The camera mast of a robot can be turned by hand about an M5 pivot screw, and its heading must be readable to 2 degrees over 18 degrees each way. A pointer rod on the mast, 5 mm thick, has its axis 7.5 mm above the surface on which the mast's foot stands, and ends 76 mm ahead of the pivot. This part, one a year, lies under that foot and carries the scale. The foot reaches 8 mm behind the pivot. Below is a metal bracket that ends 31 mm ahead of the pivot, and the arm servos leave a passage 58 mm wide. The free front edge may get a knock of 20 N.

The scale has to lie under the pointer's tip, so the plate reaches 75 mm ahead of the pivot and its front edge is an arc about it. Nineteen ticks, one every 2 degrees, end at a radius of 74 mm. Those at 0 and 10 degrees are 6 mm long, the others 3 mm.

At 18 degrees a tick's end lies 22.9 mm from the middle, so a width of 50 mm holds them all and leaves 4 mm to the servos on each side. The rear edge is 8 mm behind the pivot, flush with the foot that clamps the plate.

White acetal is tough and slides well under the turning foot, while a hand holds the plate straight. A laser engraves the ticks 0.3 mm deep and cuts the outline in the same set-up. It leaves them white on white, though, and at 0.15 mm wide too faint to read, so black paint is rubbed into them and wiped off the face before the plate is fitted. Paint hardly sticks to acetal, but these grooves are twice as deep as wide and hold it, and the pointer passes 5 mm above them. At 2 mm thick, a 20 N knock 44 mm beyond the bracket gives 880 / 33 = 27 MPa, which acetal bears.

The model, in FreeCAD:

```python
"""Protractor."""

import FreeCAD as App
import Part
from FreeCAD import Vector

CLEAR = {2: 2.4, 2.5: 2.9, 3: 3.4, 4: 4.5, 5: 5.5}  # clearance holes by thread
PROTRACTOR_T = 2
PROTRACTOR_W, PROTRACTOR_R, PROTRACTOR_BACK = 50, 75, 8
TICK_STEP, TICK_SPAN, TICK_L, TICK_DEEP, TICK_W = 2, 18, (3, 6), 0.3, 0.15


def ticks():
    """Angle, inner and outer radius of each tick on the protractor."""
    return [(90 + a, PROTRACTOR_R - 1 - TICK_L[a % 10 == 0], PROTRACTOR_R - 1) for a in range(-TICK_SPAN, TICK_SPAN + 1, TICK_STEP)]


scale_plate = Part.makeBox(PROTRACTOR_W, 2 * PROTRACTOR_R, PROTRACTOR_T, Vector(-PROTRACTOR_W / 2, -PROTRACTOR_BACK, 0))
scale_plate = scale_plate.common(Part.makeCylinder(PROTRACTOR_R, PROTRACTOR_T))
scale_plate = scale_plate.cut(Part.makeCylinder(CLEAR[5] / 2, PROTRACTOR_T))

grooves = []
for angle, inner, outer in ticks():
    groove = Part.makeBox(outer - inner, TICK_W, TICK_DEEP, Vector(inner, -TICK_W / 2, PROTRACTOR_T - TICK_DEEP))
    groove.rotate(Vector(0, 0, 0), Vector(0, 0, 1), angle)
    grooves.append(groove)
scale_plate = scale_plate.cut(grooves)  # engraved, then filled with black paint

result = scale_plate.removeSplitter()
Part.show(result)
```
